Background: two cables pass side by side through a pocket in a motor's plastic outlet block. Oil mist and splashes must be stopped there, to IP54.

Sizes are taken from the foot of the pocket, midway between the cables.
- Cables: 6 mm diameter, centres 4.3 mm each side and 7 mm up.
- Pocket: 16 mm wide at cable height and 16.2 mm at the foot, 10.7 mm high, upper corners 3.7 mm radius, 4 mm long along the cables at the foot and 3.6 mm at the top.
- The foot is closed by a flat rubber gasket, which the piece must also seal against.
- The block is lowered over cables and seal and screwed down by hand, so the force must stay small.
- The plugs go onto the cables afterwards.
- 10,000 pieces a year.

One piece of NBR seals both cables and the pocket, and resists the oil mist. Beside and above the cables only 0.7 mm of pocket is left, so the rubber there is too thin to cut cleanly from sheet. The piece is moulded.

The outside follows the pocket with 0.25 mm to spare for squeeze: about 16.6 mm wide at cable height, its top 10.95 mm up, with 3.95 mm corner radii. It also reaches 0.25 mm below the foot, to press on the gasket. The thin webs are 0.95 mm free and are squeezed to 0.7 mm, about a quarter. The holes are 6 mm, the size of the cables, so the pocket supplies the pressure and the cables slide in easily.

Rubber keeps its volume, so the squeezed piece must grow along the cables. It is 3 mm long and swells to about 3.4 mm on average. The pocket, 4 mm long at the foot and 3.6 mm at the top, leaves room for that and keeps the screwing force low. Only the thin webs would need more, 3 x 0.95 / 0.7 = 4.1 mm: they fill the pocket's length and push the rest of their rubber into the thicker parts between and below the cables.

CAD program (build123d, mm):

```python
"""Grommet. Fills the block's pocket round both leads, down to the gasket; Z runs along the leads."""

from build123d import *

LEAD_D = 6
LEAD_SIDE = 4.3
LEAD_H = 7
GROMMET_L = 3
GROMMET_WALL = 0.7
GROMMET_SQUEEZE = 0.25


def outline(corners, plane=Plane.XY):
    """A face through corners (x, y) or (x, y, radius)."""
    with BuildSketch(plane) as sketch:
        with BuildLine():
            if any(len(corner) > 2 for corner in corners):
                FilletPolyline(*[corner[:2] for corner in corners], radius=[corner[2] for corner in corners], close=True)
            else:
                Polyline(*corners, close=True)
        make_face()
    return sketch.sketch


radius = LEAD_D / 2 + GROMMET_WALL + GROMMET_SQUEEZE
half, top, foot = LEAD_SIDE + radius, LEAD_H + radius, -GROMMET_SQUEEZE
with BuildPart() as grommet:
    with BuildSketch():
        add(outline([(-half - 0.1, foot, 0), (half + 0.1, foot, 0), (half, top, radius), (-half, top, radius)]))
        with Locations((-LEAD_SIDE, LEAD_H), (LEAD_SIDE, LEAD_H)):
            Circle(LEAD_D / 2, mode=Mode.SUBTRACT)
    extrude(amount=GROMMET_L)

result = grommet.part
```
